Design the hub that carries a mecanum wheel's two side plates on its driven axle. Four are needed a year.

Measure outward from the axle's shoulder:
- The axle is 12 mm in diameter and ends at 35 mm, with an M5 thread in its end. A 4 × 4 × 14 mm round-ended key is centred at 18 mm and stands 1.5 mm proud.
- The plates are 2.66 mm thick. Their inner faces lie at 29.7 and 79.3 mm.
- Each plate has a 24.3 mm centre hole. On a 47.5 mm circle it has three 4.5 mm holes, with three reamed 3 mm holes midway between them. Both plates must stand at the same angle, or the roller pins won't pass.

The rollers between the plates come within 58 mm of the axis. A bearing housing lies 6 mm behind the shoulder. Nothing may stand out beyond 85 mm.

Peak torque is 15 N·m; the wheel can carry 300 N. Floors are indoor, with wet clay.

Two plates almost 50 mm apart must share one axis and one angle, so I make the hub a single turned piece of 6061 with a 58 mm flange at each end. Spigots of 24 mm guide the plates on.

Each flange is 7 mm thick, with three M4 threads and three 3 mm dowel holes between them. Dowels in two of the holes centre each plate and fix its angle; screws in 4.5 mm holes would let it shift.

The 12 mm bore is 36 mm long, 1 mm more than the axle, so the end screw's washer clamps the hub and not the axle. Beyond it a 19 mm bore lets screw and washer in from outside. The waist is 30 mm, which leaves 5.5 mm of wall round that bore.

The broached keyway is 4 mm wide. At 15 N·m the key pushes with 2,500 N on 10 × 1.5 mm of straight flank, 167 MPa, below the alloy's yield of about 275.

The model, in build123d:

```python
"""Wheel hub. z runs outward along the axle, whose shoulder is at z = 226."""

import math
from typing import NamedTuple
from build123d import *

DOWN = (Align.CENTER, Align.CENTER, Align.MAX)
X = Vector(1, 0, 0)
Z = Vector(0, 0, 1)
LEAD_IN = 0.5
PITCH = {2: 0.4, 2.5: 0.45, 3: 0.5, 4: 0.7, 5: 0.8, 6: 1, 8: 1, 10: 1.5, 12: 1, 24: 1, 9.728: 0.907, 13.157: 1.337}


class Holes(NamedTuple):
    """Like holes. Each place lies on the face, its z pointing out of it."""
    at: list
    d: float
    depth: float
    tapped: bool = False
    sink: float = 0

    @property
    def drill_d(self):
        return round(self.d - PITCH[self.d], 2 if self.d < 3 else 1) if self.tapped else self.d

    @property
    def drill_depth(self):
        return self.depth + 2 * PITCH[self.d] if self.tapped else self.depth


def facing(point, way, x=None):
    """The place at a point, with its z along a way."""
    return Plane(point, x_dir=x, z_dir=way).location


def polar(d, angle):
    return d / 2 * math.cos(math.radians(angle)), d / 2 * math.sin(math.radians(angle))


def spaced(count, start=0):
    return [start + 360 * k / count for k in range(count)]


def circle_of(d, angles, z=0, way=Z):
    """Places on a bolt circle."""
    return [facing((*polar(d, a), z), way, X) for a in angles]


def cut_holes(*groups):
    for holes in groups:
        with Locations(*holes.at):
            with Locations((0, 0, 0.5)):
                Cylinder(holes.d / 2, holes.depth + 0.5, align=DOWN, mode=Mode.SUBTRACT)
                if holes.tapped:
                    Cylinder(holes.drill_d / 2, holes.drill_depth + 0.5, align=DOWN, mode=Mode.SUBTRACT)
                if holes.sink:
                    Cone(1, holes.sink / 2 + 0.5, holes.sink / 2 - 0.5, align=DOWN, mode=Mode.SUBTRACT)


def corners(profile):
    """The (radius, z) corners of a profile of (diameter, z) or (diameter, z, chamfer)."""
    points, out = [Vector(p[0] / 2, p[1]) for p in profile], []
    for k, (p, spot) in enumerate(zip(profile, points)):
        near = (points[k - 1], points[(k + 1) % len(points)])
        out += [spot + (n - spot).normalized() * p[2] for n in near] if len(p) > 2 else [spot]
    return [(v.X, v.Y) for v in out]


def half_section(profile):
    with BuildSketch() as sketch:
        Polygon(*corners(profile), align=None)
    return Plane.XZ * sketch.sketch


def turned(profile, *holes):
    """A profile revolved about z, then its holes."""
    with BuildPart() as piece:
        revolve(half_section(profile), Axis.Z)
        cut_holes(*holes)
    return piece.part


def block(x0, x1, y0, y1, z0, z1, mode=Mode.ADD):
    """A box between limits, in the part that is being built."""
    with Locations(((x0 + x1) / 2, (y0 + y1) / 2, (z0 + z1) / 2)):
        Box(abs(x1 - x0), abs(y1 - y0), abs(z1 - z0), mode=mode)


HUB_DOWEL = (3, 8)
WHEEL_W = 55
WHEEL_OUT = 308
WHEEL_MID = WHEEL_OUT - WHEEL_W / 2
PLATE_T = 2.66
HUB_HALF = WHEEL_W / 2 - PLATE_T
HUB_D, HUB_PCD, HUB_BOSS, HUB_START, HUB_BORE_END = 58, 47.5, 24, 226, 262
WHEEL_SCREW_ANGLES = spaced(3)
WHEEL_DOWEL_ANGLES = spaced(3, 60)  # dowels in two of these holes centre and clock each plate on the hub, so that the pins' holes line up
AXLE_D = 12
KEY_W = 4
HUB_IN, HUB_OUT = WHEEL_MID - HUB_HALF, WHEEL_MID + HUB_HALF
WHEEL_HUB_PROFILE = [(AXLE_D, HUB_START), (HUB_BOSS, HUB_START, LEAD_IN), (HUB_BOSS, HUB_IN), (HUB_D, HUB_IN), (HUB_D, HUB_IN + 7), (30, HUB_IN + 7), (30, HUB_OUT - 7),
                     (HUB_D, HUB_OUT - 7), (HUB_D, HUB_OUT), (HUB_BOSS, HUB_OUT), (HUB_BOSS, WHEEL_OUT, LEAD_IN), (19, WHEEL_OUT), (19, HUB_BORE_END), (AXLE_D, HUB_BORE_END)]
HUB_FACES = ((HUB_OUT, Z), (HUB_IN, -Z))
WHEEL_HUB_HOLES = [Holes(circle_of(HUB_PCD, WHEEL_SCREW_ANGLES, *face), 4, 8.5, tapped=True) for face in HUB_FACES]
WHEEL_DOWEL_HOLES = Holes([at for face in HUB_FACES for at in circle_of(HUB_PCD, WHEEL_DOWEL_ANGLES, *face)], *HUB_DOWEL)
KEYWAY_TOP = AXLE_D / 2 + 1.8

with BuildPart() as hub:
    add(turned(WHEEL_HUB_PROFILE, *WHEEL_HUB_HOLES, WHEEL_DOWEL_HOLES))
    block(0, KEYWAY_TOP, -KEY_W / 2, KEY_W / 2, HUB_START, HUB_BORE_END, Mode.SUBTRACT)

result = hub.part
```
